A 06B-1 chain drives each wheel of a combat robot between fixed centres, so something must bear on one run from outside and take up slack and wear. The chain's mid-plane is 24.5 mm out from a bulkhead. Its plates are 8.2 mm high and 10.7 mm across the outer pair, and it runs at up to 1.8 m/s in both directions. The bulkhead has a slot for an M8 screw that lets the part move 12 mm toward the chain, with a captive nut behind. A cover closes the space 37 mm out from the bulkhead, and a key reaches the screw through it. When the run is tight it pulls 640 N and presses on the part with up to 330 N. Make two a year.

The chain slides on this part in both directions, so it needs a slippery plastic and no leading edge. A plain acetal cylinder, turned from rod and parted off, gives both. When the chain has worn a groove, the screw is slackened and the cylinder turned to a fresh side.

It is 30 mm in diameter and 31 mm long. Standing on the bulkhead, it reaches past the chain's outer plates, which end 29.9 mm out, and stays 6 mm short of the cover.

A 9 mm hole takes the M8 screw. Its head and washer sit in a counterbore 17 mm wide and 10 mm deep, so nothing stands proud toward the cover. That leaves 21 mm of acetal clamped under the head.

At full travel the slipper takes up about 2.9 mm of chain length. After that the chain has to be changed.

The model, in CadQuery:

```python
"""Chain slipper."""

import cadquery as cq

CLEAR = {3: 3.4, 4: 4.5, 5: 5.5, 6: 6.6, 8: 9, 10: 11}
LEAD_IN = 0.5
SLIPPER_D = 30
SLIPPER_L = 31
SLIPPER_SINK = (17, 10)


def spacer(d, length):
    return cq.Workplane("XY").circle(d / 2).extrude(length).faces("<Z or >Z").edges().chamfer(LEAD_IN)


result = (
    spacer(SLIPPER_D, SLIPPER_L)
    .faces(">Z")
    .workplane(origin=(0, 0, SLIPPER_L))
    .cboreHole(CLEAR[8], *SLIPPER_SINK)
)
```
